- Carries a circuit breaker's handle and stretches the two springs that snap its contacts over.
- Datum: pivot axis at mid-width, with the handle square to the mounting plate. "Up" is toward the line end, "out" toward the front.
- Pivots: 2.6 mm studs on side plates 11.5 mm from centre.
- Handle: seat 31.2 mm out; jaws at 4.3 mm down and 6.6 mm up, within 5.2 mm of centre.
- Springs: 7 mm wide, 6.45 mm from centre, 1.4 mm wire. They hook on 29.5 mm out, 3 mm down, and pull an estimated 104 N each at most.
- A 3 × 24 mm dowel, fixed 17 mm out and 12 mm down, resets the cradle. Its ends pass in front of the side plates, which reach only 6 mm out there.
- If contacts weld, crossbar lugs must stop the handle about upright. Their tops, of 8.4 mm radius about an axis 15 mm behind the pivot and 6 mm down, then lie 7 to 10 mm down and 6.5 to 11.3 mm from centre.
- Swing: 25.5° up, 10.5° down. Hand: 80 N, 57 mm out.
- 200,000 a year.

Springs and side plates leave little width for the legs: from 9.95 to 11.5 mm off centre. A U stamped from 1.2 mm strip fits, with 0.25 mm to the springs and 0.1 mm to the plates.

The bridge of the U is the handle's seat, 10.7 mm wide between jaws 10.9 mm apart. The springs hook through 2.6 mm holes and round a 2.4 mm strip at the bridge's edge. There the bridge bends with 104 × 4.35 = 450 N·mm on 1.9 mm³, about 230 MPa. That is too near yield for soft strip, so the steel is C45, zinc plated.

Each leg is 7.8 mm wide at its neck. A push of 80 N, 33 mm further out, gives 80 × 33/2/12.2 = 108 MPa.

Behind the pivot each leg ends in a heel that lands on a crossbar lug when the contacts are welded. The dowel's seats are pierced to 2.97 mm in the stamping die, so the 3 mm dowel holds by its press fit.

The part in build123d (millimetres):

```python
"""Lever, lying on its back: from the pivot axis at mid-width, y runs up and z out."""

from math import atan2, cos, degrees, dist, radians, sin, tan
from build123d import *

DRAFT = 0.5
SIDES = (-1, 1)
PIN_SEAT = 2.97
PLAY = 0.1
STUD_D = 2.6
LEVER_T = 1.2
BEND_R = 1
LEVER_R = 1.8
SPRING_X = 6.45
LEVER_X = 10.2
RESET_PIN = (-12, 17)
BRIDGE = 31.2
BRIDGE_Y = (-4.2, 6.5)
HEEL = (-9.4, -7)
HOOK_D, HOOK_HOLES = 2.6, [(s * SPRING_X, -0.5) for s in SIDES]  # the main springs hook through these and round the bridge's edge
CUT = Mode.SUBTRACT


def turned(p, angle, about=(0, 0)):
    y, z, a = p[0] - about[0], p[1] - about[1], radians(angle)
    return about[0] + y * cos(a) - z * sin(a), about[1] + y * sin(a) + z * cos(a)


def step(p, length, angle):
    return turned((p[0] + length, p[1]), angle, p)


def heading(a, b):
    return degrees(atan2(b[1] - a[1], b[0] - a[0]))


def outline(corners):
    """A face from its corners; a third number rounds that corner."""
    ends = []
    for a, b, c in zip(corners[-1:] + corners, corners, corners[1:] + corners):
        turn = (heading(b, c) - heading(a, b) + 180) % 360 - 180
        lead = b[2] * abs(tan(radians(turn / 2))) if b[2:] else 0
        ends.append((step(b, lead, heading(b, a)), step(b, lead, heading(b, c)), step((0, 0), 1, heading(a, b))))
    with BuildSketch() as sketch:
        with BuildLine():
            for (start, end, way), following in zip(ends, ends[1:] + ends):
                if dist(start, end) > 1e-6:
                    TangentArc(start, end, tangent=way)
                if dist(end, following[0]) > 1e-6:
                    Line(end, following[0])
        make_face()
    return sketch.face()


def disc(d, centre=(0, 0)):
    with BuildSketch() as sketch, Locations(centre):
        Circle(d / 2)
    return sketch.face()


def band(path, t, r):
    """The section of a strip whose middle follows the path, with inside radius r."""
    ways = [heading(a, b) for a, b in zip(path, path[1:])]
    edges = {-1: [], 1: []}
    for p, before, after in zip(path, ways[:1] + ways, ways + ways[-1:]):
        turn = (after - before + 180) % 360 - 180
        for s in SIDES:
            radius = r if s * turn > 0 else r + t
            edges[s].append((*step(p, s * t / 2 / cos(radians(turn / 2)), before + turn / 2 + 90), radius if turn else 0))
    return outline(edges[-1] + edges[1][::-1])


def prism(face, z0, z1, mode=Mode.ADD, draft=DRAFT):
    """Extrudes a plan from z0 to z1, narrowing by the draft."""
    solid = extrude(face, abs(z1 - z0), taper=draft, mode=Mode.PRIVATE)
    add(Pos(Z=z0) * (solid if z1 > z0 else solid.mirror(Plane.XY)), mode=mode)


def across(face, x0, x1, mode=Mode.ADD):
    """Extrudes a (y, z) outline from x0 to x1."""
    add(extrude(Plane.YZ.offset(x0) * face, x1 - x0, mode=Mode.PRIVATE), mode=mode)


def along(face, y0, y1, mode=Mode.ADD):
    """Extrudes an (x, z) outline from y0 to y1."""
    add(extrude(Plane.XZ.offset(-y0) * face, y0 - y1, mode=Mode.PRIVATE), mode=mode)


def plate(corners, holes, x0, x1):
    across(outline(corners), x0, x1)
    for d, centre in holes:
        across(disc(d, centre), x0, x1, CUT)


def channel(x, t, web, legs, y0, y1, r=BEND_R):
    """The web and both bends of a U: x is its inside half width, web the middle of its floor."""
    m = x + t / 2
    along(band([(-m, legs), (-m, web), (m, web), (m, legs)], t, r), y0, y1)


LEVER_ROOT = BRIDGE - LEVER_T - LEVER_R
LEVER_LEG = [(BRIDGE_Y[0], LEVER_ROOT), (BRIDGE_Y[0], 24, 2), (-16, 20.5, 3), (-16, 14, 3), (*HEEL, 0.8), (3.6, -4, 3.5), (3.6, 24.5, 2),
             (BRIDGE_Y[1], 27.4, 1), (BRIDGE_Y[1], LEVER_ROOT)]

with BuildPart() as lever:
    channel(LEVER_X, LEVER_T, BRIDGE - LEVER_T / 2, LEVER_ROOT, *BRIDGE_Y, LEVER_R)
    for s in SIDES:
        plate(LEVER_LEG, [(STUD_D + PLAY, (0, 0)), (PIN_SEAT, RESET_PIN)], s * LEVER_X, s * (LEVER_X + LEVER_T))
    for centre in HOOK_HOLES:
        prism(disc(HOOK_D, centre), LEVER_ROOT, BRIDGE, CUT, 0)

result = lever.part
```
